A tray for the electrics in a powered leg's calf, 12 a year. Contents 0.22 kg, shaken hard.

Knee axis is zero; x sideways, y rearward, z up. Frame threads, M2.5, x ±21.5: y −1.2, z −81 and y 4, z −166. The warm 30 mm motor stands at y 24.5, z −170.5 to −106.5; its encoder reaches y 52, z −88.5. Its mount, up to x ±27, lies right under it and reaches y 40. Below that turn a belt, as far as y 34, and a clutch, as far as y 41 from z −203 down. A circuit board fills x ±24, z −160 to −86 in front of the motor. Steel cables fill x ±24.8 to ±27.8, from y 12, z −208 to y 25, z 0. Covers leave x ±38 above z −112, y 80 at z −78 and y 74 at z −112.

Hold two lithium packs, 34x17x75, swelling 1 mm; M2 boards: drive (holes 36x50), computer (23x58), battery manager (two, 22 apart); and, facing rearward at y 55, z −193.5, a switch (cut-out 13.7x8.6) and 8 mm socket.

A 1.5 mm lid tops it: upper face 43.5 mm from the axis, falling 20° rearward, M2 screws at x ±21.3, 30 and 74 mm downhill of the point nearest the axis.

Everything has to hang round a motor and between moving cables, so the tray is one branched piece. Sintered PA12 gives boxes, wings and posts without supports or tools. Most walls are 1.5 mm.

Its legs stand at x ±18.8, inside the cables. The drive and the computer sit on wings that start at x ±28.4, 0.6 mm outside them. The wings are tied to the middle behind the cables.

One pack lies in a closed box under the lid, with 0.3 mm of play and 2 mm for a foam pad that takes up swelling. The other stands behind the motor. A 1.2 mm heat shield lies between them, with 1.5 mm of air on the motor's side and 1.3 mm on the pack's. Rails hold the pack off it, and slots take a strap.

M2 brass inserts, set with heat, hold boards and lid, since threads in nylon wear out in service. In the wings their holes run right through, and the computer's lower front one opens onto a steel cable. The 1.6 mm boards are therefore held by M2 x 4 screws, which take 2.4 mm of the 3 mm inserts and end 1.3 mm short of that cable: a 6 mm one would reach 0.7 mm into it. Nylon that melts through is cut flush. A rimmed panel carries switch and socket, and a small fork keeps leads off a cable.

The model, in CadQuery:

```python
"""Electronics tray. Straddles the motor. One pack lies in its top and one in its back."""

import math
import cadquery as cq

REAR_Y = 4
WEB_REAR = -1.2
WEB_TOP = -60
SEAM = 0.3
TROUGH_SLOPE = 20
TROUGH_DEPTH = 43.5
COVER_HOLE = 2.9
PACK, PACK_CORNER, PACK_PLAY, PACK_PAD = (34, 17, 75), 3, 0.3, 2  # the upper pack can swell by 1.3 into its foam pad, the lower one as far into the calf
TRAY_WALL, TRAY_LID, STANDOFF, INSERT, INSERT_BOSS = 1.5, 1.5, 1.6, (3, 3), (6, 4)
TRAY_SKIN = 0.9  # the least between a pack and what is hard
HEAT_SHIELD = 1.2  # between motor and lower pack, with air on both sides
TRAY_IN = PACK[0] / 2 + PACK_PLAY
TRAY_X = TRAY_IN + TRAY_WALL
UPPER_PACK, ENCODER_RECESS, LEAD_NOTCH = 60, (73, 84), (82, 95)  # down the lid's slope: the pack's middle, room under its box for the motor's encoder, the way for its leads
LID_SCREWS = (21.3, (30, 74))
DECK = (47, 78)
LOWER_PACK, SPINE_REAR, PACK_RAIL_X = (52, -146.5), 51.5, 9  # y and z of the pack behind the motor
PACK_FRONT = LOWER_PACK[0] - PACK[1] / 2
STRAP_Z, STRAP = -140, (10, 1)
TRAY_FOOT, TRAY_FOOT_X, TRAY_FEET = (24.4, 3, 7), 21.5, ((WEB_REAR, -81), (REAR_Y, -166))  # reach, thickness, height; y and z of each pair
TRAY_WING_X, TRAY_WING, WING_POST = 28.4, ((7, -45.5), (69, -45.5), (71, -56), (71, -77), (49, -77), (49, -112.5), (7, -112.5)), (46.5, -103, 4)
LEAD_FORK = (45, -158, 4, 5)  # y, z, clear width, height
MODULE_X, MANAGER_X = TRAY_WING_X + TRAY_WALL + STANDOFF, TRAY_X + STANDOFF
DRIVE_AT = (28, -77.5)
DRIVE_HOLES = (36, 50)
COMPUTER_AT = (30, -79.5)
COMPUTER_HOLES = (23, 58)
MANAGER_AT = (33, -136)
MANAGER_HOLES = 22
PANEL_Y, PANEL_Z, PANEL_T, PANEL_RIM, PANEL_END, GUARD_Y = 55, -193.5, 2, 2.5, -202, 36
SWITCH_X = 8
SWITCH_CUTOUT = (13.7, 8.6)
JACK_X = -8.5
JACK_D = 8
HANDS = (1, -1)
TROUGH_NORMAL = cq.Vector(0, math.sin(math.radians(TROUGH_SLOPE)), math.cos(math.radians(TROUGH_SLOPE)))
TROUGH = cq.Plane(origin=TROUGH_NORMAL * -TROUGH_DEPTH, xDir=(1, 0, 0), normal=TROUGH_NORMAL)  # the lid's upper face; its y runs downhill from the point nearest the knee axis
MODULES = (
    (MODULE_X, DRIVE_AT, (*DRIVE_HOLES, 2, 2)),
    (-MODULE_X, COMPUTER_AT, (*COMPUTER_HOLES, 2, 2)),
    (-MANAGER_X, MANAGER_AT, (1, MANAGER_HOLES, 1, 2)),
)  # x of the board's face, y and z of its middle, hole pattern


def row(middle, pitch, count):
    return [middle + (k - (count - 1) / 2) * pitch for k in range(count)]


def slab(xs, ys, zs):
    size = [abs(b - a) for a, b in (xs, ys, zs)]
    return cq.Workplane("XY", origin=(min(xs), min(ys), min(zs))).box(*size, centered=False)


FAR = 100


def in_trough(xs, downs, heights):
    """A block that lies square to the lid; heights count from the lid's upper face."""
    return cq.Workplane(obj=slab(xs, downs, heights).val().moved(cq.Location(TROUGH)))


def module_rods(x, at, pattern, d, length):
    """Rods from a board's face inwards, one at each of its holes."""
    return cq.Workplane("YZ", origin=(x, *at)).rarray(*pattern).circle(d / 2).extrude(-math.copysign(length, x))


def lid_rods(d, length):
    """Rods from the lid's lower face down, one at each of its screws."""
    points = [(hand * LID_SCREWS[0], down) for hand in HANDS for down in LID_SCREWS[1]]
    return cq.Workplane(TROUGH).workplane(offset=-TRAY_LID).pushPoints(points).circle(d / 2).extrude(-length)


wide, inside, wing = row(0, 2 * TRAY_X, 2), row(0, 2 * TRAY_IN, 2), TRAY_WING_X + TRAY_WALL
pocket, box = (row(UPPER_PACK, PACK[2] + 2 * (PACK_PLAY + wall), 2) for wall in (0, TRAY_WALL))
bed = -TRAY_LID - PACK_PAD - PACK[1]
low, high = row(LOWER_PACK[1], PACK[2] + 2 * PACK_PLAY, 2)
reach, foot_t, foot_h = TRAY_FOOT
upper_foot, lower_foot = (row(z, foot_h, 2) for _, z in TRAY_FEET)
strap_y, (fork_y, fork_z, fork_gap, fork_h) = PACK_FRONT - STRAP[1] - SEAM, LEAD_FORK
shield_y = strap_y - HEAT_SHIELD

tray = cq.Workplane("XY")
for hand in HANDS:
    wall = (hand * TRAY_IN, hand * TRAY_X)
    tray = tray.union(slab(wall, (WEB_REAR, TRAY_WING[0][0] + foot_h), (upper_foot[0], WEB_TOP)))  # legs
    tray = tray.union(slab(wall, (REAR_Y, PACK_FRONT), lower_foot))
    for y, z in TRAY_FEET:
        tray = tray.union(slab((hand * TRAY_IN, hand * reach), (y, y + foot_t), row(z, foot_h, 2)))
    tray = tray.union(slab(wall, (PACK_FRONT, SPINE_REAR), (PANEL_END, upper_foot[1])))  # spine
    tray = tray.union(slab((hand * PACK_RAIL_X, hand * TRAY_X), (strap_y, PACK_FRONT), (low, high + TRAY_WALL)))  # rails, which hold the pack off the shield
    tray = tray.union(cq.Workplane("YZ", origin=(hand * TRAY_WING_X, 0, 0)).polyline(TRAY_WING).close().extrude(hand * TRAY_WALL))
    tray = tray.union(
        cq.Workplane("YZ", origin=(hand * TRAY_X, *WING_POST[:2])).circle(WING_POST[2] / 2).extrude(hand * (TRAY_WING_X - TRAY_X))
    )
    tray = tray.union(in_trough((hand * TRAY_IN, hand * wing), DECK, (-TRAY_LID - TRAY_WALL, -TRAY_LID)))

tray = (
    tray.union(in_trough(wide, box, (bed - TRAY_WALL, -TRAY_LID)))  # box for the upper pack
    .cut(in_trough(inside, pocket, (bed, 0)).cut(slab(wide, (-FAR, WEB_REAR + TRAY_SKIN), (-FAR, 0))))
    .cut(in_trough(inside, ENCODER_RECESS, (bed - TRAY_WALL, bed - TRAY_SKIN)))
    .cut(in_trough((-TRAY_X, 0), LEAD_NOTCH, (bed + PACK_CORNER, 0)))
    .cut(slab(wide, (-FAR, WEB_REAR), (-FAR, 0)))
    .union(slab(wide, (shield_y, SPINE_REAR), (high, high + TRAY_WALL)))  # the lower pack's ends
    .union(slab(wide, (GUARD_Y, PANEL_Y), (low - TRAY_WALL, low)))
    .union(slab(wide, (shield_y, strap_y), (low, high)))  # heat shield
    .union(slab(wide, (GUARD_Y, GUARD_Y + TRAY_WALL), (PANEL_END, low)))  # keeps the leads off belt and clutch
    .union(slab(wide, (SPINE_REAR, PANEL_Y + PANEL_RIM), (PANEL_END, low)))  # panel, with a rim
    .cut(slab(inside, (SPINE_REAR, PANEL_Y - PANEL_T), (PANEL_END, low - TRAY_WALL)))
    .cut(slab(inside, (PANEL_Y, FAR), (PANEL_END + TRAY_WALL, low - TRAY_WALL)))
    .cut(cq.Workplane("XZ", origin=(SWITCH_X, PANEL_Y, PANEL_Z)).rect(*SWITCH_CUTOUT).extrude(PANEL_T))
    .cut(cq.Workplane("XZ", origin=(JACK_X, PANEL_Y, PANEL_Z)).circle((JACK_D + SEAM) / 2).extrude(PANEL_T))
    .union(slab((-TRAY_X, -TRAY_IN), (MANAGER_AT[0] - INSERT_BOSS[0], PACK_FRONT), (lower_foot[0], high)))  # plate for the battery manager
    .cut(slab(wide, (strap_y, PACK_FRONT), row(STRAP_Z, STRAP[0] + 1, 2)))
    .union(slab((TRAY_X, reach), row(fork_y, fork_gap + 2 * TRAY_WALL, 2), row(fork_z, fork_h, 2)))  # fork that keeps two leads off the steel cable
    .cut(slab((TRAY_X + TRAY_WALL, reach), row(fork_y, fork_gap, 2), row(fork_z, fork_h, 2)))
)

for module in MODULES:
    tray = tray.union(module_rods(*module, INSERT_BOSS[0], STANDOFF))
tray = tray.union(lid_rods(INSERT_BOSS[0], INSERT_BOSS[1] + 1))
for module in MODULES:
    tray = tray.cut(module_rods(*module, INSERT[0], INSERT_BOSS[1]))  # right through the wings: the boards' screws are M2 x 4, as one 6 long would reach into a steel cable
tray = tray.cut(lid_rods(INSERT[0], INSERT_BOSS[1]))
for y, z in TRAY_FEET:
    tray = tray.cut(
        cq.Workplane("XZ", origin=(0, y, z)).rarray(2 * TRAY_FOOT_X, 1, 2, 1).circle(COVER_HOLE / 2).extrude(-foot_t)
    )

result = tray
```
